This part joins a lead-screw nut, a rail carriage and a probe holder, and moves 130 mm up and down with them inside a slotted column. Positions are for the raised end, in the tower's axes (x right, y back, z up).

- Rail carriage: face x 30, M3 threads at y 28.5 and 43.5, z 175 and 185.
- Probe holder's neck: face x 30, 10 wide at y 20, z 147 to 167, M3 threads at z 152 and 162.
- Nut: axis x -2, y 26, body 10.2, flange seat at z 201.5, four M3 on a 16 circle.
- Home sensor: 5 mm slot centred on y 17.5, x 30.5 to 37.5, z 188 to 194. It must be blocked at the top.
- Column recess: y 12 to 48.5, but only 12 to 28 below z 32; floor z 13.5. At the lowest point everything is 129.5 lower.
- Lower stop: top at z 62, under the nut.
- Motor bracket: closes the recess's left side from z 22.5 to 59; its face is at x 24.05. Below z 22 the tower's foot closes it, with its face at the same x.

The probe, at x 54, takes 40 N upward.

Force enters at the nut and leaves at the probe, 56 mm apart, so one rigid piece must join them across the rail carriage. It is milled from 6061-T6 bar as an upright plate, 5.5 thick, with a 10 mm shelf for the nut.

The recess sets the outline. The plate is 33.5 wide at the rail carriage but steps down to a 12 mm leg below z 169. At the lowest point the step stands at z 39.5 and the leg's end at 17.5, so both stay clear of the narrow part and the floor. The shelf's underside, z 191.5, then meets the stop at 62.

Just above the neck, the leg bears 40 × 26.75 / (12 × 5.5² / 6) = 18 MPa. Its inner corner has a 3.5 radius.

Countersunk screws keep the left face flat, since at x 24.5 it passes behind the motor bracket and the foot with only 0.45 mm to spare. A 2 mm vane for the sensor is milled on, so it can't be bent out of place. The shelf's holes are made in a jig, and the part is anodised.

The model, in CadQuery:

```python
"""Z slider."""

import math
import cadquery as cq

BOTH = (-1, 1)
CLEAR = {2.5: 2.9, 3: 3.4, 4: 4.5, 5: 5.5, 6: 6.6}
SINK = {3: 6.8, 5: 11.3, 6: 13.5}  # countersinks for ISO 10642
RAIL_X = 40
RAIL_Y = 36
RAIL_H = 10
RUNNER_Z, RUNNER_HOLES = 180, (15, 10)
NECK_H = 20
Z_AXIS = (-2, 26)
SHELF_Z, SHELF_HALF, SLIDER_Y, SLIDER_X, SLIDER_STEP = (191.5, 201.5), 12, (14, 26, 47.5), 24.5, 169
Z_SENSOR_AT, VANE, VANE_Z = (17.5, 191), (4.5, 2), (182.5, 192.5)
PROBE_AT = (54, 20)
BLOCK_Z = (123, 167)


def block(x, y, z):
    return cq.Workplane("XY", origin=(min(x), min(y), min(z))).box(
        max(x) - min(x), max(y) - min(y), max(z) - min(z), centered=False
    )


RUNNER_X = RAIL_X - RAIL_H
RUNNER_AT = [(RAIL_Y + a * RUNNER_HOLES[0] / 2, RUNNER_Z + b * RUNNER_HOLES[1] / 2) for a in BOTH for b in BOTH]
NECK_AT = [(PROBE_AT[1], BLOCK_Z[1] - NECK_H * k / 4) for k in (1, 3)]
Z_NUT_PITCH = 16 / math.sqrt(2)

front, waist, back = SLIDER_Y
bottom, top = BLOCK_Z[1] - NECK_H, SHELF_Z[1]

slider = (
    cq.Workplane("YZ", origin=(SLIDER_X, 0, 0))
    .polyline([
        (front, bottom),
        (waist, bottom),
        (waist, SLIDER_STEP),
        (back, SLIDER_STEP),
        (back, top),
        (front, top),
    ])
    .close()
    .extrude(RUNNER_X - SLIDER_X)
    .edges(cq.selectors.NearestToPointSelector(((SLIDER_X + RUNNER_X) / 2, waist, SLIDER_STEP)))
    .fillet(3.5)
)
slider = slider.union(
    block((Z_AXIS[0] - SHELF_HALF, SLIDER_X), (front, Z_AXIS[1] + SHELF_HALF), SHELF_Z)
)
# vane for the home sensor
slider = slider.union(
    block((RUNNER_X, RUNNER_X + VANE[0]), [Z_SENSOR_AT[0] + s * VANE[1] / 2 for s in BOTH], VANE_Z)
)

shelf_holes = (
    cq.Workplane("XY", origin=(*Z_AXIS, SHELF_Z[0]))
    .circle(10.4 / 2)
    .rarray(Z_NUT_PITCH, Z_NUT_PITCH, 2, 2)
    .circle(3 / 2)
    .extrude(SHELF_Z[1] - SHELF_Z[0])
)
slider = slider.cut(shelf_holes)

slider = (
    slider.copyWorkplane(cq.Workplane("ZY", origin=(SLIDER_X, 0, 0)))
    .pushPoints([(z, y) for y, z in RUNNER_AT + NECK_AT])
    .cskHole(CLEAR[3], SINK[3], 90, depth=RUNNER_X - SLIDER_X)
)

result = slider
```
